- This pin is the axle of a centrifuge's lid, which opens through 100° many times a day.
- Across the hinge, measured from its middle: a fixed nylon block with side walls about 100 mm out on each side, and outside them the lid's two nylon knuckles, about 4.2 mm thick, whose outer faces lie up to 105 mm out. All four holes are 8.2 mm.
- Two torsion springs sit loosely round the pin inside the block; their coils are 9.2 mm inside.
- It is pushed in from one side when everything else is in place, must not wander out, and has to come out again for repair.
- Load: each spring pushes the lid's hinge leaf up with about 47 N, which the pin holds down at that end. Its coil also presses the pin forward with about 47 N, 60 mm from the middle.
- The ends are in view and get wiped with mild detergent.
- One per machine, 3,000 a year.

A plain bar does this job, held by a circlip at each end: it slides in from either side and comes out again without damage to the nylon. I saw it from bright 303 bar, which needs no plating against detergent and no turning on its diameter.

At 7.938 mm it turns freely in the 8.2 mm holes, with 0.26 mm of play, and leaves 0.6 mm all round inside the spring coils. The coils' forward push bends it most, 40 mm inside the block's side walls: 47 N × 40 mm / 49 mm³ ≈ 38 MPa, which 303 bears easily.

The grooves are 6 mm across and 0.75 mm wide. Their inner edges lie 105.5 mm from the middle, so the clips stand 0.5 mm off the knuckles and don't pinch them. Another 1.5 mm of bar beyond each groove backs up the clip, which makes the rod 215.5 mm long. The ends are chamfered 0.5 mm to find their way through four holes and two coils.

The model, in build123d:

```python
"""Hinge rod."""

from build123d import *

LEAF_W = 210
ROD_D = 7.938
ROD_GROOVE_D = 6
ROD_GROOVE_W = 0.75
ROD_END = 1.5
CLIP_X = LEAF_W / 2 + 0.5
ROD_L = 2 * (CLIP_X + ROD_GROOVE_W + ROD_END)

with BuildPart() as rod:
    Cylinder(ROD_D / 2, ROD_L)
    chamfer(rod.edges().filter_by(GeomType.CIRCLE), 0.5)
    with BuildSketch(Plane.XY.offset(CLIP_X), Plane.YX.offset(CLIP_X)):
        Circle(ROD_D)
        Circle(ROD_GROOVE_D / 2, mode=Mode.SUBTRACT)
    extrude(amount=ROD_GROOVE_W, mode=Mode.SUBTRACT)

result = rod.part
```
